The glass condenser of a rotary evaporator is held to the drive by its side neck alone, and comes off by hand for washing. This part clamps it. Positions run from the flange's ground face, positive toward the condenser.

- Glass: flange 58 mm across and 5 mm thick, on a 46 mm neck.
- A coiled spring ring, 8 mm thick, snaps round the neck behind the flange, centred at 9 mm. It is fitted after this part.
- Drive nose: male thread M68 × 2, from −10.5 to 3.5 mm. The drive's case begins at −14.5 mm.
- A glass drain tube slopes away under the neck: it reaches 29 mm radius at 22 mm, and 33 mm radius at 28 mm. The part must unscrew fully before it touches.
- Load: allow 25 N of glass and liquid, to be weighed, at 120 mm: 3,000 N mm.
- Solvent splashes, ethanol.
- Make 800 a year.

The nut has to pass over the flange and then pull on it. Its rear opening is 58.6 mm, just over the flange's 58. Once the spring ring is on the neck, it measures 62 mm outside and cannot follow the flange through.

A 45° seat in the nut presses the ring both against the flange and down onto the neck, so the pull is spread round the glass. The condenser's weight, levering on the flange's edge, adds 3,000 / (27 + 29) = 54 N at the far side.

The M68 × 2 thread engages for 7 mm, or 3.5 turns. The nut ends at 15 mm, so it is free at 22 mm, just before its rear opening meets the drain tube.

Ahead of the thread, a plain skirt slides over the nose with 0.3 to 0.5 mm a side and starts the nut square. It stops 2.5 mm short of the case.

Glass-filled PBT resists solvent splashes and moulds this coarse thread. Eighteen shallow flutes give wet fingers a grip.

The part in OpenSCAD (millimetres):

```openscad
// Condenser nut. The flange's ground face lies at z = -80.5 and the condenser toward -z,
// so a position p from that face is at z = -80.5 - p.

$fn = 180;

NOSE_THREAD = 68;
SEAL_Z = -79;
SEAL_T = 1.5;
FLANGE_Z = SEAL_Z - SEAL_T;
FLANGE_D = 58;
NECK_D = 46;
GARTER_D = 8;
NUT_THREAD_Z = -77;

GARTER_R = (NECK_D + GARTER_D) / 2;
GARTER_Z = FLANGE_Z - 5 - GARTER_D / 2;

r = NOSE_THREAD / 2;
bore = FLANGE_D / 2 + 0.3;
cone = GARTER_Z - GARTER_D / sqrt(2) - GARTER_R;  // the 45 degree seat that touches the spring ring

function xy(p) = [p[0], p[1]];
function unit(v) = v / norm(v);

// The arc that rounds corner p between its neighbours a and b.
function rounded(a, p, b, radius, steps = 12) =
    let (
        u = unit(a - p),
        v = unit(b - p),
        half = acos(u * v) / 2,
        centre = p + unit(u + v) * radius / sin(half),
        start = p + u * radius / tan(half) - centre,
        from = atan2(start[1], start[0]),
        sweep = sign(cross(p - a, b - p)) * (180 - 2 * half)
    )
    [for (i = [0 : steps])
        let (angle = from + sweep * i / steps)
        centre + radius * [cos(angle), sin(angle)]];

// A face through (x, y) and rounded corners (x, y, radius).
module outline(points) {
    n = len(points);
    polygon([
        for (i = [0 : n - 1])
            let (p = points[i])
            each len(p) == 3
                ? rounded(xy(points[(i + n - 1) % n]), xy(p), xy(points[(i + 1) % n]), p[2])
                : [p]
    ]);
}

// A closed profile of (r, z), revolved about z.
module spun(profile) {
    rotate_extrude() outline(profile);
}

// Grip flutes along a cone.
module flutes(r0, z0, r1, z1, count, size) {
    for (i = [0 : count - 1])
        rotate([0, 0, i * 360 / count])
            translate([r0 + size / 2, 0, z0])
                rotate([0, atan2(r1 - r0, z1 - z0), 0])
                    cylinder(r = size, h = norm([r1 - r0, z1 - z0]) + 1);
}

difference() {
    spun([
        [r, NUT_THREAD_Z],
        [r + 0.3, NUT_THREAD_Z],
        [r + 0.5, -68.5],
        [38.8, -68.5],
        [38.1, -90.2, 4],
        [32.9, -95.5, 3],
        [bore, -95.5],
        [bore, cone + bore],
        [r, cone + r]
    ]);
    flutes(39.7, -71, 38.9, -95.5, 18, 4);
}
```
